We need a housing over the encoder at the back of a servo motor, sealed to IP55. Datum is the bracket's rear face, rearward positive, heights from the shaft axis.

- Bracket: 60 mm square with relieved corners. A deck of 53.97 mm, 3 high, centres and stops the cover; a gasket in front needs a 0.6 mm gap. Four M3 threads, 4.5 deep, on a 60 circle at 60° from horizontal, anticlockwise seen from the rear, and every 90°.
- Encoder inside: 50 across at its foot, 48 across up to 22.1, connectors up to 25.3, with wires looping behind them.
- Cable clamp on top: it needs a flat 27 x 10 at height 30.3, centred at 6, and two M2 screws 10 either side. Six cores pass in under a 5.5 mm lead.

The rear may reach 50. It takes handling and a 50 N tug on the lead, at 80 °C. 60,000 a year.

A deep box with bosses and a pad is a die-casting; A380 takes handling and stays stiff at the gasket. Rim and seat are turned, the pad is milled, and the cover is painted black.

The 54 mm bore is 2.4 mm deep, so the shoulder meets the 3 mm deck with exactly 0.6 mm left for the gasket. The room starts at 52.4 mm and tapers by 2°, still clear of the 48 mm board. It ends at 32, which leaves 6.7 mm behind the connectors for wires, and the end wall is 2.5 mm.

The four screws sit in corner notches at 26. Their heads stay inside the outline, and M3 x 30 screws reach 4 mm into the bracket. Scallops in the other lobes keep the wall even.

The lead's hole is 5.9 mm and lies 0.8 mm behind the clamp's middle, clear of the seat. The clamp's threads are blind, so they can't leak into the room.

CAD program (CadQuery, mm):

```python
"""Encoder cover. z = 0 is its rim, 0.6 mm behind the bracket's rear face, and z runs rearward, with y up.

LENGTH, GASKET_Z, COVER_Z, NOTCH_Z and CLAMP_Z are measured from the motor's mounting face, 90 mm ahead of the bracket's rear face.
"""

import math
import cadquery as cq

SIZE = 60
LENGTH = 124.5
BOLT_CIRCLE = 70
RELIEF_R = 5.5  # room for the mounting screws
SHOULDER_R = 3
GASKET_Z, GASKET_GAP = 90, 0.6
COVER_Z = GASKET_Z + GASKET_GAP
DRAFT = 1
LEAD_IN = 0.3
CLEAR = {2: 2.4, 2.5: 2.9, 3: 3.4}
TAP_DRILL = {2: 1.6, 2.5: 2.05, 3: 2.5}
PITCH = {2: 0.4, 2.5: 0.45, 3: 0.5}
DRILL_POINT = 140
LOBE_CIRCLE = 60  # the cover's screws take four of the section's eight lobes; the motor's tie screws end in the bracket at the other four
TIE_ANGLE = 30
COVER_SCREW_ANGLE = 60
FLOOR_ROUND = 0.8
DECK_D, DECK_H = 54, 3  # the spigot for the cover
COVER_L = LENGTH - COVER_Z
COVER_DRAFT, COVER_ROUND = 1.3, 1.5
BAND_L, BAND_H = 3.5, 0.5  # raised band along the top of the rim
PAD_W, PAD_L, PAD_Y, PAD_STOCK = 27.4, 10.6, 30.3, 0.5
NOTCH_Z, NOTCH_R, NOTCH_ROUND = 116, 4, 1
ROOM_D, ROOM_DRAFT, COVER_END_T = 52.4, 2, 2.5
COVER_SEAT = DECK_H - GASKET_GAP  # its shoulder stops on the bracket's deck
CLAMP_THREAD = 3.2  # blind
LEAD_HOLE_BACK = 0.8  # the lead's hole is set back from the seat, and the jacket ends on the pad
NOTCH_WALL, SCALLOP_R = 2, 2.3
SIGNAL_D = 5.5
CLAMP_Z = 96
CLAMP_SCREW_X = 10
CABLE_PLAY = 0.4


def polar(radius, angle):
    return radius * math.cos(math.radians(angle)), radius * math.sin(math.radians(angle))


def circle_of(diameter, count, start):
    return [polar(diameter / 2, start + 360 * k / count) for k in range(count)]


def slope(angle):
    return math.tan(math.radians(angle))


def level(y):
    """A sketch plane at height y that looks up; its second axis is -z."""
    return cq.Plane(origin=(0, y, 0), xDir=(1, 0, 0), normal=(0, 1, 0))


BOLTS = circle_of(BOLT_CIRCLE, 4, 45)
COVER_SCREWS = circle_of(LOBE_CIRCLE, 4, COVER_SCREW_ANGLE)
LOBE = BOLTS[0][0] - RELIEF_R  # half the width of a flat of the body


def turned(points):
    """The solid turned about z from (radius, z) corners."""
    return cq.Workplane("XZ").polyline(points).close().revolve(360, (0, 0, 0), (0, 1, 0))


def drill_depth(d, thread):
    return thread + 3 * PITCH[d]


def tapped_hole(d, thread):
    """A blind hole that goes down from z = 0: the thread, the tap drill's run-out and its point."""
    r, deep = TAP_DRILL[d] / 2, drill_depth(d, thread)
    return turned([(0, 0), (d / 2, 0), (d / 2, -thread), (r, -thread), (r, -deep), (0, -deep - r / slope(DRILL_POINT / 2))])


def body_outline(drop=0):
    """The square section with its corners relieved; drop lowers the top flat."""
    return (
        cq.Sketch()
        .push([(0, -drop / 2)])
        .rect(SIZE, SIZE - drop)
        .reset()
        .rarray(2 * LOBE + SIZE, 2 * LOBE + SIZE, 2, 2)
        .rect(SIZE, SIZE, mode="s")
        .reset()
        .vertices("not (>X or <X or >Y or <Y)")
        .fillet(RELIEF_R)
        .reset()
        .vertices(">X or <X or >Y or <Y")
        .fillet(SHOULDER_R)
        .reset()
    )


def cover_body():
    """The cover's outside as the die forms it, with the four notches for its screws."""
    seat = NOTCH_Z - COVER_Z
    body = (
        cq.Workplane("XY")
        .placeSketch(body_outline(BAND_H))
        .extrude(COVER_L, taper=COVER_DRAFT)
        .faces(">Z")
        .edges()
        .fillet(COVER_ROUND)
    )
    band = body_outline().push([(0, SIZE / 2)]).rect(SIZE, 2 * RELIEF_R - 1, mode="i").reset()
    body = body.union(cq.Workplane("XY").placeSketch(band).extrude(BAND_L, taper=COVER_DRAFT))

    x, y = COVER_SCREWS[0]
    corner = (
        cq.Sketch()
        .push([(x - NOTCH_R + SIZE / 4, y - NOTCH_R + SIZE / 4)])
        .rect(SIZE / 2, SIZE / 2)
        .reset()
        .vertices()
        .fillet(NOTCH_R)
        .reset()
    )
    notch = cq.Workplane("XY", origin=(0, 0, seat)).placeSketch(corner).extrude(COVER_L - seat + 1, taper=-2 * DRAFT)
    for k in range(4):
        body = body.cut(notch.rotate((0, 0, 0), (0, 0, 1), 90 * k))

    # the arc of each notch in the end face; the round runs on along the tangent edges
    brinks = [
        body.edges(cq.selectors.NearestToPointSelector((px, py, COVER_L))).val()
        for px, py in circle_of(LOBE_CIRCLE - 2 * NOTCH_R, 4, COVER_SCREW_ANGLE)
    ]
    body = body.newObject(brinks).fillet(NOTCH_ROUND)

    # the pad under the encoder clamp, as cast; its top is milled flat
    pad = (
        cq.Workplane("XY")
        .center(0, PAD_Y + PAD_STOCK - SIZE / 40)
        .rect(PAD_W, SIZE / 20)
        .extrude(PAD_L, taper=DRAFT)
    )
    return body.union(pad)


def cover_room():
    """The room for the encoder, with scallops that keep the wall even in the lobes without a screw."""
    r = ROOM_D / 2
    tip = LOBE_CIRCLE / 2 - SCALLOP_R / 2 + 0.5  # from the axis to the centre of a scallop's round end
    mouth = math.degrees(math.asin(SCALLOP_R / r))
    end_r, end = math.hypot(tip, SCALLOP_R), math.degrees(math.atan2(SCALLOP_R, tip))
    outline = cq.Workplane("XY").moveTo(*polar(r, TIE_ANGLE - mouth))
    for k in range(4):
        a = TIE_ANGLE + 90 * k
        outline = (
            outline.lineTo(*polar(end_r, a - end))
            .threePointArc(polar(tip + SCALLOP_R, a), polar(end_r, a + end))
            .lineTo(*polar(r, a + mouth))
            .threePointArc(polar(r, a + 45), polar(r, a + 90 - mouth))
        )
    room = (
        outline.close()
        .extrude(COVER_L - COVER_END_T, taper=ROOM_DRAFT)
        .faces(">Z")
        .edges()
        .fillet(FLOOR_ROUND)
    )
    for x, y in COVER_SCREWS:
        boss = cq.Solid.makeCone(
            NOTCH_R + NOTCH_WALL,
            NOTCH_R + NOTCH_WALL + 0.5,
            LENGTH - NOTCH_Z + 1,
            cq.Vector(x, y, NOTCH_Z - COVER_Z - COVER_END_T),
        )
        room = room.cut(cq.Workplane(obj=boss))
    return room


bore = DECK_D / 2
cover = (
    cover_body()
    .cut(cq.Workplane(level(PAD_Y)).rect(2 * SIZE, 2 * SIZE).extrude(SIZE))
    .cut(cover_room())
    .cut(turned([(0, 0), (bore + LEAD_IN, 0), (bore, LEAD_IN), (bore, COVER_SEAT), (0, COVER_SEAT)]))
    .cut(cq.Workplane("XY").pushPoints(COVER_SCREWS).circle(CLEAR[3] / 2).extrude(COVER_L))
    .cut(
        cq.Workplane(level(PAD_Y))
        .center(0, COVER_Z - CLAMP_Z - LEAD_HOLE_BACK)
        .circle((SIGNAL_D + CABLE_PLAY) / 2)
        .extrude(-SIZE / 4)
    )
)
clamp_hole = tapped_hole(2, CLAMP_THREAD).rotate((0, 0, 0), (1, 0, 0), -90)
for side in (-1, 1):
    cover = cover.cut(clamp_hole.translate((side * CLAMP_SCREW_X, PAD_Y, CLAMP_Z - COVER_Z)))

result = cover
```
